A side-scan sonar bar stands on two of these supports, fixed to the outside of an aluminium 6061 pressure hull 150 mm across with a 5.5 mm wall. Heights count outward from a plane 74.2 mm from the hull's axis. The bar rests on the support at 9 mm, and its 16.4 mm wide recess, round at one support and 2 mm longer along the hull at the other, surrounds the support from 5.5 to 9 mm. An M4 screw holds the bar and reaches 6.7 mm into the support. A knock of 2 kN along the hull may land on one support alone. The hull may be recessed locally if at least 2.5 mm of wall remains, and it must stay watertight at 100 m in salt water. Forty are needed a year.

The knock has to go into the hull, not into the screw, so the support is a solid 16 mm post for welding. It is 6061-T6 like the hull, faced and chamfered from bar; the thread is tapped after welding, when heat can no longer distort it.

The post runs from 2 mm below the datum to 9 mm above. Its foot sits in a shallow blind recess that leaves 2.7 mm of hull wall, so there is no leak path through the hull. The 16 mm diameter leaves 0.2 mm on each side across the bar's recess.

With the load centred about 6.5 mm above the hull, 2 kN gives 13 N·m. Over 402 mm³ that is 32 MPa. The M4 thread is 7.8 mm deep, and its drill point stops 0.8 mm short of the foot. Both rims have 0.3 mm chamfers.

CAD program (build123d, mm):

```python
"""Sonar pad."""

from build123d import *

PITCH = {2.5: 0.45, 3: 0.5, 4: 0.7, 5: 0.8, 8: 1.25, 10: 1.5, 12: 1, 16: 1, 20: 1.5}
EDGE = 0.3  # lead-in of turned pieces
PAD_D, PAD_FROM, PAD_TO, PAD_TAP = 16, -2, 9, 7.8
UP = (Align.CENTER, Align.CENTER, Align.MIN)
CUT = Mode.SUBTRACT


def section(*points):
    """A half section through (radius, z) points, to revolve about Z."""
    with BuildSketch(Plane.XZ) as sketch:
        Polygon(*points, align=None)
    return sketch.sketch


def drill_depth(d, thread):
    return thread + 2 * PITCH[d]


def tapped(d, thread):
    """The room of a blind tapped hole, from z = 0 down."""
    core, floor = (d - PITCH[d]) / 2, -drill_depth(d, thread)
    with BuildPart() as hole:
        revolve(section((0, 1), (0, floor - 0.6 * core), (core, floor), (core, -thread), (d / 2, -thread), (d / 2, 1)), Axis.Z)
    return hole.part


with BuildPart() as pad:
    with Locations((0, 0, PAD_FROM)):
        Cylinder(PAD_D / 2, PAD_TO - PAD_FROM, align=UP)
    chamfer(pad.edges().filter_by(GeomType.CIRCLE), EDGE)
    with Locations((0, 0, PAD_TO)):
        add(tapped(4, PAD_TAP), mode=CUT)

result = pad.part
```
